- Senses a hand about 50 mm away, through the 2.5 mm plastic end wall of a robot's wrist shell.
- Bonded to the inside of that wall, which is flat to a radius of 47 mm. The shell parts across the middle, at y = 0; one piece lies in each half.
- Foam and a driven guard cover it, and fill the half disc from 0.5 mm off the parting line to radius 47. They should reach at least 4.5 mm past this piece.
- One lead is soldered on through a 4 mm square window at x = 0, y = 33.
- It rides near the end of the arm, so grams count.
- 100 a year, indoors.

The piece is a grid to save weight: it takes less than half the copper of a closed sheet, which would weigh 4.2 g. It also picks up only about half the signal, since the guard behind the gaps is at the same voltage and takes the field that falls there. A flat hand at 50 mm adds roughly 8.85 pF/m × 0.00104 m² / 0.05 m = 0.18 pF, which the sensing circuit must resolve. The piece has three half rings, 4.5 mm wide, at radii 12, 26 and 40. Their area with the spine is about 1,040 mm², or 1.9 g in 0.2 mm copper.

A spine of the same width joins the rings on the centre line. It passes under the window at y = 33, between two rings, so the lead lands on solid copper.

The outer edge is at radius 42.25 and the straight ends stop 5.5 mm from the parting line. That leaves the guard 4.75 mm beyond the rim and 5 mm at the ends. The wall is flat, so the foil is laser-cut and bonded without rolling.

CAD program (CadQuery, mm):

```python
"""Wrist face electrode."""

import cadquery as cq

FOIL = 0.2
STRIP = 4.5
GUARD_RIM = 5
WRIST_FACE_RINGS, FACE_EDGE = (40, 26, 12), 0.5

rings = WRIST_FACE_RINGS

part = (
    cq.Workplane("XY", origin=(0, rings[-1], 0))
    .box(STRIP, rings[0] - rings[-1], FOIL, centered=(True, False, False))
)
for r in rings:
    part = part.union(
        cq.Workplane("XY").circle(r + STRIP / 2).circle(r - STRIP / 2).extrude(FOIL)
    )

size = 2 * (rings[0] + STRIP)
part = part.intersect(
    cq.Workplane("XY", origin=(0, FACE_EDGE + GUARD_RIM, 0))
    .box(size, size, 2 * FOIL, centered=(True, False, True))
)

result = part
```
